A lathe steady rest opens so that shafts can be laid in, and 2,000 opening upper halves are needed a year. With the spindle's axis as zero (mm, x to the right and z up, seen from the front along the spindle), the part guides one upright 17 quill that pushes up with 500 N, has its knob at z 110.5 and takes M5 screws from the front at z 61.5 and 105; it seats on the lower half at z 0 and clears a 110 bore. It turns on a screw at x 90, z 2, whose 6 shoulder reaches 4.2 before the mid-plane and whose M5 end goes on to 18.2 with a nut at 12.5, while the lower half's leaf of radius 13 fills the space behind that plane; a fixed nose, 3.8 in radius and 3.5 high at x 81.9, z -3.8, must stop it at 100 degrees, and an 8 latch bolt at x -89 swings in from outside and clamps it at z 18.5 with 1.9 kN.

The setting must survive every opening, so the split face is milled to seat only on the latch side. From the middle to the hinge it is cut back 0.2, and the top can't lever on its screw.

Grey iron, sand cast with 2 degrees of draft, gives the half ring, boss, lug and hinge leaf in one piece. The ring is 22.5 deep and 25 thick. As a beam over the 179 between hinge and latch it sees about 22 N m. That peaks at the quill's bore, where only the boss's two walls of 7.5 carry it: over the ring's depth, less the M5 hole, about 20 MPa, which grey iron bears easily.

The boss is 32 across, which leaves 7.5 of wall for the set screws. The lug's slot is 9 wide and open at its end, so the bolt swings out without losing its knob. The lug's top is milled flat for the knob.

The front leaf is reamed 6 for a depth of 5, so the shoulder never bottoms, then tapped M5 through the last 7.5. A curved groove, 8 wide and 4 deep, runs round the hinge, and its end meets the nose.

The part in build123d (millimetres):

```python
"""Upper frame."""

from math import atan2, degrees, hypot, radians, sqrt, tan
from build123d import *

DRAFT, STOCK, EDGE_R, BORE_EDGE_R, BLEND_R, CORNER_R = 2, 2.5, 2, 1.5, 3, 6
CENTRE_HEIGHT = 180
RING_ID, RING_OD, RING_T = 110, 155, 25
BOSS_D, BOSS_START, BOSS_END = 32, 45, 110
TOP_QUILL, LOWER_QUILLS = 0, (120, 240)
LEG_IN, LEG_OUT = 29, 48
FOOT_L, FOOT_W, FOOT_H, FOOT_DRAFT = 129, 47.5, 25.5, 1
UPPER, LOWER = 1, -1
BACK, SOLE = RING_T / 2, -CENTRE_HEIGHT
FOOT_FRONT, FOOT_TOP = BACK - FOOT_W, SOLE + FOOT_H
HINGE_X, HINGE_Z, KNUCKLE_R, ARM_SLOPE, TOE_SLOPE = 90, 2, 13, 15, 35
SPLIT_END = {UPPER: 77.5, LOWER: 75}
SPLIT_GAP = 0.2  # beside the hinge, so that the top seats on the latch lug and doesn't lever on its screw
LAP_X, LAP_H, LAP_R, LAP_BEVEL_X, LAP_BEVEL_Z = 74.5, 23.5, 6.5, 4, 8
PIVOT_D = 6
PILOT_DEPTH = 5
OPEN = 100
STOP_R = 10
NOSE_R = 3.8
REBATE_W = 8
REBATE_H = 4
REBATE_FROM = 190
NOSE_X = HINGE_X - sqrt(STOP_R ** 2 - (HINGE_Z + NOSE_R) ** 2)
REBATE_TO = 180 + degrees(atan2(HINGE_Z + NOSE_R, HINGE_X - NOSE_X) - (REBATE_W / 2 - NOSE_R) / STOP_R) + OPEN
LUG_END, LUG_H = -98, 18.5
KNOB_SEAT_END = -76
SLOT_W = 9
SLOT_END = -80
BORE_D = 17
SET_D = 5
GUIDE_AT = 61.5
RETAIN_AT = 105
BOLT_X = 3
BOLT_Y = -11
PAD_W, PAD_R = 25, 11.5  # a cast pad, milled down to the foot's top, takes the draft off under the washer
CHAMFER = 0.5
SLOPE = tan(radians(DRAFT))
UP = (Align.CENTER, Align.CENTER, Align.MIN)
DOWN = (Align.CENTER, Align.CENTER, Align.MAX)
CUT = Mode.SUBTRACT


def along(angle, radius=0):
    """A place on a quill's axis; its z points outward."""
    return Rot(0, angle, 0) * Pos(0, 0, radius)


def front(depth, x=0, z=0):
    """A place so far in front of the ring's plane; its z points to the front."""
    return Pos(x, -depth, z) * Rot(90, 0, 0)


def back(depth, x=0, z=0):
    return Pos(x, depth, z) * Rot(-90, 0, 0)


def half_outline(side):
    """Half a disc with its latch lug and hinge arm, and the legs under the lower one."""
    lug_h = LUG_H + STOCK * (side == UPPER)
    hinge = Vector(HINGE_X, HINGE_Z)
    arm = hinge + Vector(0, side * KNUCKLE_R).rotate(Axis.Z, -side * ARM_SLOPE)
    toe = hinge + Vector(-KNUCKLE_R, 0).rotate(Axis.Z, side * TOE_SLOPE)
    with BuildSketch() as outline:
        Circle(RING_OD / 2)
        split(bisect_by=Plane((0, -side * STOCK, 0), z_dir=(0, side, 0)))
        with Locations((LUG_END / 2, side * (lug_h - STOCK) / 2)):
            Rectangle(-LUG_END, lug_h + STOCK)
        fillet(outline.vertices().sort_by_distance((LUG_END, side * lug_h))[0], BLEND_R)
        with BuildLine():
            knuckle = ThreePointArc(arm, hinge + (KNUCKLE_R, 0), toe)
            Polyline(arm, arm - (knuckle % 0) * 2 * KNUCKLE_R, toe + (knuckle % 1) * KNUCKLE_R, toe)
        make_face()

        def on_ring(corner):
            return abs(hypot(corner.X, corner.Y) - RING_OD / 2) < 0.01 and side * corner.Y > 0

        fillet(outline.vertices().filter_by(on_ring), BLEND_R)
        if side == LOWER:
            with Locations(*[(hand * (LEG_IN + LEG_OUT) / 2, 0) for hand in (1, -1)]):
                Rectangle(LEG_OUT - LEG_IN, FOOT_H / 2 - FOOT_TOP, align=(Align.CENTER, Align.MAX))
            fillet(outline.vertices().filter_by(on_ring).filter_by_position(Axis.X, -LEG_OUT - 1, LEG_OUT + 1), CORNER_R)
    return outline.sketch


def drafted(outline, forward, backward, taper=DRAFT):
    """An outline in the ring's plane, drawn out to both sides with draft."""
    with BuildPart() as body:
        with BuildSketch(Plane.XZ):
            add(outline)
        extrude(amount=backward, taper=taper)
        mirror(about=Plane.XZ, mode=Mode.REPLACE)
        with BuildSketch(Plane.XZ):
            add(outline)
        extrude(amount=forward, taper=taper)
        fillet(body.faces().sort_by(Axis.Y)[0].edges(), EDGE_R)
    return body.part


def foot():
    with BuildSketch() as outline:
        with Locations((0, FOOT_TOP)):
            RectangleRounded(FOOT_L, FOOT_H + STOCK, BLEND_R + 0.5, align=(Align.CENTER, Align.MAX))
    return drafted(outline.sketch, -FOOT_FRONT, BACK, FOOT_DRAFT)


def washer_pad():
    with BuildPart() as pad:
        with BuildSketch(Plane.XZ):
            with Locations((BOLT_X, FOOT_TOP)):
                Rectangle(PAD_W, 2 * STOCK)
        extrude(amount=PAD_W / 2 - BOLT_Y, taper=FOOT_DRAFT)
        fillet(pad.faces().sort_by(Axis.Y)[0].edges().sort_by(SortBy.LENGTH)[:2], PAD_R)
    return pad.part


def frame_casting(side):
    """A frame as it leaves the sand, with stock on the faces that are milled."""
    with BuildPart() as boss:
        Cylinder(BOSS_D / 2, BOSS_END + STOCK - BOSS_START, align=UP)
        for hand in (1, -1):
            split(bisect_by=Plane((0, 0, BOSS_END + STOCK - BOSS_START), z_dir=(0, hand * SLOPE, -1)))
    with BuildPart() as casting:
        add(drafted(half_outline(side), BACK, BACK))
        if side == LOWER:
            add(foot())
            fillet(casting.edges(Select.NEW).filter_by(lambda edge: edge.center().Y < BACK - 0.1), BLEND_R)
            add(washer_pad())
        fillet(casting.faces().sort_by(Axis.Y)[-1].edges(), EDGE_R)
        with Locations(*[along(angle, BOSS_START) for angle in quill_angles(side)]):
            add(boss.part)
        fillet(casting.edges(Select.NEW).filter_by(lambda edge: hypot(edge.center().X, edge.center().Z) > RING_ID / 2), BLEND_R)
        with Locations(front(0), back(0)):
            Cone(RING_ID / 2, RING_ID / 2 + RING_T * SLOPE, RING_T, align=UP, mode=CUT)
        fillet(casting.edges(Select.NEW).filter_by(lambda edge: abs(edge.center().Y) > BACK - 0.1), BORE_EDGE_R)
    return casting.part


def quill_angles(side):
    return (TOP_QUILL,) if side == UPPER else LOWER_QUILLS


def lap_outline(side):
    """The room for the other frame's knuckle."""
    reach = HINGE_X + 2 * KNUCKLE_R
    corners = [(reach, LAP_H), (LAP_X, LAP_H), (LAP_X, LAP_BEVEL_Z), (LAP_X - 4 * LAP_BEVEL_X, -3 * LAP_BEVEL_Z), (reach, -LAP_H)]
    with BuildSketch() as outline:
        with BuildLine():
            Polyline(*[(x, side * z) for x, z in corners], close=True)
        make_face()
        fillet(outline.vertices().sort_by_distance((LAP_X, side * LAP_H))[0], LAP_R)
    return outline.sketch


def machined_frame(side):
    """What both frames share: split faces, latch slot, half lap, and the bores with their screw holes."""
    with BuildPart() as frame:
        add(frame_casting(side))
        with Locations((SPLIT_END[side], 0, -side * LUG_H / 2)):
            Box(2 * RING_OD, 2 * RING_T, LUG_H, align=(Align.MAX, Align.CENTER, Align.CENTER), mode=CUT)
        with BuildSketch():
            with Locations((SLOT_END, 0)):
                SlotOverall(2 * (SLOT_END - LUG_END), SLOT_W, align=(Align.MAX, Align.CENTER))
        extrude(amount=side * (LUG_H + STOCK), mode=CUT)
        with BuildSketch(Plane.XZ):
            add(lap_outline(side))
        extrude(amount=RING_T, dir=(0, side, 0), mode=CUT)
        for angle in quill_angles(side):
            with Locations(along(angle, BOSS_END)):
                Cylinder(BOSS_D, 2 * STOCK, align=UP, mode=CUT)
            chamfer(frame.edges(Select.NEW), CHAMFER)
            with Locations(along(angle, BOSS_END)):
                Cylinder(BORE_D / 2, BOSS_END - BOSS_START, align=DOWN, mode=CUT)
            with Locations(along(angle, GUIDE_AT) * front(0), along(angle, RETAIN_AT) * front(0)):
                Cylinder(SET_D / 2, BOSS_D, align=UP, mode=CUT)
    return frame.part


with BuildPart() as frame:
    add(machined_frame(UPPER))
    with Locations((KNOB_SEAT_END, 0, LUG_H)):
        Box(RING_OD, 2 * RING_T, LUG_H, align=(Align.MAX, Align.CENTER, Align.MIN), mode=CUT)
    with Locations((SPLIT_END[UPPER] / 2, 0, 0)):
        Box(SPLIT_END[UPPER], 2 * RING_T, 2 * SPLIT_GAP, mode=CUT)
    with Locations(back(0, HINGE_X, HINGE_Z)):
        CounterBoreHole(SET_D / 2, PIVOT_D / 2, PILOT_DEPTH, RING_T)
    with BuildSketch(Plane.XZ):
        with BuildLine():
            track = CenterArc((HINGE_X, HINGE_Z), STOP_R, REBATE_FROM, REBATE_TO - REBATE_FROM)
        SlotArc(track, REBATE_W)
        with Locations(track @ 1):
            Rectangle(REBATE_W, REBATE_W, rotation=REBATE_TO, align=(Align.MIN, Align.CENTER))
    extrude(amount=REBATE_H, mode=CUT)

result = frame.part
```
